Design the rear closure of a stepper actuator that is 42 mm square. Take the outer rear face as z = 0: the stator starts at z = 10, with round corners on a 50.49 mm circle that must be centred to about 0.01 mm. A bearing, 21 mm outside and 5 mm wide, has its rear face at z = 3.2 and pushes rearward with up to 270 N; its inner ring, 14.9 mm outside, turns. An 11.9 mm hollow shaft reaches back to z = 1, with a lead screw passing through it. Four M3 pan-head screws on a 31 mm square (heads 5.6 mm wide, 2.4 mm high) clamp the body and mustn't stand out. The winding reaches down to z = 4.4, between 28.7 and 38.4 mm across flats, and 1.2 mm wire posts on a 38.8 mm circle reach down to z = 2.5. On one side, a connector block 17.4 mm wide leaves the body, with its circuit board reaching 28 mm from the axis and open to the rear. The board's bare soldered joints reach down to z = 2.5, and a 0.25 mm insulating film, stuck into the closure, goes between them and the metal. The yearly need is 20,000.

A380, die-cast, brings the connector notch, the sunk screw seats and the winding room out of one die. Turning then finishes the joint face, the lips and the bearing seat.

The bearing stands on a solid shoulder at z = 3.2, so rearward thrust has no spring in its path. A 17 mm relief, 0.5 mm deep, keeps the turning inner ring clear. The opening behind it is 13 mm at its widest and leaves about half a millimetre round the shaft.

The four lips are bored to 50.5 mm for the stator's corners. The screw heads sit in 2.8 mm deep pockets. The 2 mm floor rises to 4.1 mm there, which leaves 1.3 mm under each head.

The notch is 18.6 mm wide at the joint and narrows by 2° a side, so it clears the connector block all the way down. Below it, a 2 mm thick tab, 21 mm wide, runs out to 28 mm from the axis and covers the board. The rear rim is rounded by 0.8 mm.

CAD program (CadQuery, mm):

```python
"""Rear cap."""

from math import cos, radians, tan
import cadquery as cq

body_l = 40
front_l = 9
stack_l = 21
rear_y = front_l + stack_l
rear_l = body_l - rear_y
cap_w = 42.2
cap_corner_r = 2.5
hole_pitch = 31  # NEMA 17 flange: four M3
register_d = 50.5
lip_h = 2
lip_relief, lip_relief_l = 0.15, 0.6
lead_in = 0.3
notch_w = 18.6
tab_w, tab_x, tab_corner_r = 21, 28, 1
rear_edge_r = 0.8
cap_floor = 2
room_a, room_corner_r = 19.6, 1.5  # apothem of the eight-sided room for the winding
hub_d, hub_gap = 25.2, 1  # the hub ends below the joint face
cast_r = 0.5
cap_draft, core_draft, notch_draft = 1, 3, 2
stock = 0.4  # on the faces that are turned
seat_d = 21.01  # H7 for the bearing
rear_relief_d, rear_relief = 17, 0.5
rear_hole_d = 13
tie_hole_d = 3.4
head_bore_d, head_bore_l = 6.6, 2.8
head_boss_d, head_boss_h = 9.2, 4.1
poles = 8
bearing_w = 5
spacer_l = 1.2
pack_room = 0.6  # from the stator's rear end to the shaft's shoulder, on which the bearing's spacer rests
shoulder_y = rear_y + pack_room
rear_bearing_y = shoulder_y + spacer_l
rear_seat_z = body_l - rear_bearing_y - bearing_w  # the rear bearing stands on a solid shoulder
tie_holes = [(x * hole_pitch / 2, y * hole_pitch / 2) for x in (-1, 1) for y in (-1, 1)]
half_pole = 180 / poles


def slope(angle):
    return tan(radians(angle))


def turned(points):
    """Revolves an outline of (diameter, z) about z."""
    outline = cq.Workplane("XZ").polyline([(d / 2, z) for d, z in points]).close()
    return outline.revolve(360, (0, 0, 0), (0, 1, 0))


def rounded_rect(length, width, corner_r):
    return cq.Sketch().rect(length, width).vertices().fillet(corner_r)


def octagon(apothem, corner_r):
    return cq.Sketch().regularPolygon(apothem / cos(radians(half_pole)), poles, half_pole).vertices().fillet(corner_r)


def cap_outline(parting):
    """A cap's outside at the die's parting, where it is widest."""
    return cq.Workplane("XY", origin=(0, 0, parting)).placeSketch(rounded_rect(cap_w, cap_w, cap_corner_r))


def cap_block(length, bottom):
    """A cap's solid outside, up to the parting."""
    parting = length + stock
    return cap_outline(parting).extrude(bottom - parting, taper=cap_draft)


def cap_shell(length, block, bosses=()):
    """The casting's walls, floor, bearing hub and four centring lips. bosses: where the floor rises round a screw head."""
    parting, hub_z = length + stock, length - hub_gap
    hub_foot_d = hub_d + 2 * (hub_z - cap_floor) * slope(core_draft)
    room = (
        cq.Workplane("XY", origin=(0, 0, parting))
        .placeSketch(octagon(room_a, room_corner_r))
        .extrude(cap_floor - parting, taper=core_draft)
        .cut(turned([(0, cap_floor), (hub_foot_d, cap_floor), (hub_d, hub_z), (0, hub_z)]))
    )
    boss_foot_d = head_boss_d + 2 * head_boss_h * slope(core_draft)
    boss = turned([(0, 0), (boss_foot_d, 0), (head_boss_d, head_boss_h), (0, head_boss_h)])
    for x, y in bosses:
        room = room.cut(boss.translate((x, y, 0)))
    # One half is rounded and mirrored
    half = cq.Workplane("XY").box(2 * cap_w, cap_w, 2 * parting, centered=(True, False, False))
    room = (
        room.edges("<Z")
        .filter(lambda e: e.Center().y > -1)
        .fillet(cast_r)
        .intersect(half)
        .mirror("XZ", union=True)
    )

    lip_d = register_d - 2 * stock
    lips = cap_outline(parting).extrude(lip_h, taper=cap_draft).cut(
        turned([(0, parting), (lip_d - 2 * lip_h * slope(core_draft), parting), (lip_d, parting + lip_h), (0, parting + lip_h)])
    )
    return block.union(lips).cut(room)


def cored(d, top, bottom):
    """Outline points of a cored bore that is d wide at its top."""
    return [(d, top), (d - 2 * (top - bottom) * slope(core_draft), bottom)]


def register_cut(length):
    """Joint face, centring lips with their relief and lead-in, and the lips' ends."""
    top, relief_d = length + lip_h, register_d + 2 * lip_relief
    return [(0, length), (relief_d, length), (relief_d, length + lip_relief_l / 2), (register_d, length + lip_relief_l), (register_d, top - lead_in),
            (register_d + 2 * lead_in, top), (2 * cap_w, top), (2 * cap_w, top + 1), (0, top + 1)]


def seat_cut(length, floor):
    hub_z = length - hub_gap
    return [(seat_d, floor), (seat_d, hub_z - lead_in), (seat_d + 2 * lead_in, hub_z), (0, hub_z)]


def rear_tab(top):
    """The shelf that guards the connector's board."""
    more = top * slope(notch_draft)
    return (
        cq.Workplane("XY", origin=(tab_x / 2, 0, top))
        .placeSketch(rounded_rect(tab_x + 2 * more, tab_w + 2 * more, tab_corner_r + more))
        .extrude(-top, taper=notch_draft)
    )


def rear_blended(piece):
    """Rounds the rim of the rear face and its tab."""
    return piece.faces("<Z").edges().fillet(rear_edge_r)


def head_bore():
    mouth_d = head_bore_d + 2 * head_bore_l * slope(core_draft)
    bore = turned([(0, 0), (mouth_d, 0), (head_bore_d, head_bore_l), (0, head_bore_l)])
    return bore.edges(">Z").fillet(cast_r)


def rear_cap_casting():
    hub_z, parting, relief_z = rear_l - hub_gap, rear_l + stock, rear_seat_z - rear_relief
    block = rear_blended(cap_block(rear_l, 0).union(rear_tab(cap_floor)))
    casting = cap_shell(rear_l, block, tie_holes)

    notch_top = notch_w / 2
    notch_foot = notch_top - (parting - cap_floor) * slope(notch_draft)
    notch = (
        cq.Workplane("YZ", origin=(hub_d / 2 + 2, 0, 0))
        .polyline([(-notch_foot, cap_floor), (notch_foot, cap_floor), (notch_top, parting), (-notch_top, parting)])
        .close()
        .extrude(tab_x)
    )
    casting = casting.cut(notch)

    # Rear face: opening for the screw and sunk tie screws
    casting = casting.cut(
        turned([(0, hub_z), *cored(seat_d - 2 * stock, hub_z, rear_seat_z + stock), *cored(rear_relief_d, rear_seat_z + stock, relief_z),
                *cored(rear_hole_d, relief_z, 0), (0, 0)])
    )
    bore = head_bore()
    for x, y in tie_holes:
        casting = casting.cut(bore.translate((x, y, 0)))
    return casting


result = (
    rear_cap_casting()
    .cut(turned(register_cut(rear_l)))
    .cut(turned([(0, rear_seat_z), *seat_cut(rear_l, rear_seat_z)]))
    .cut(cq.Workplane("XY").pushPoints(tie_holes).circle(tie_hole_d / 2).extrude(rear_l))
)
```
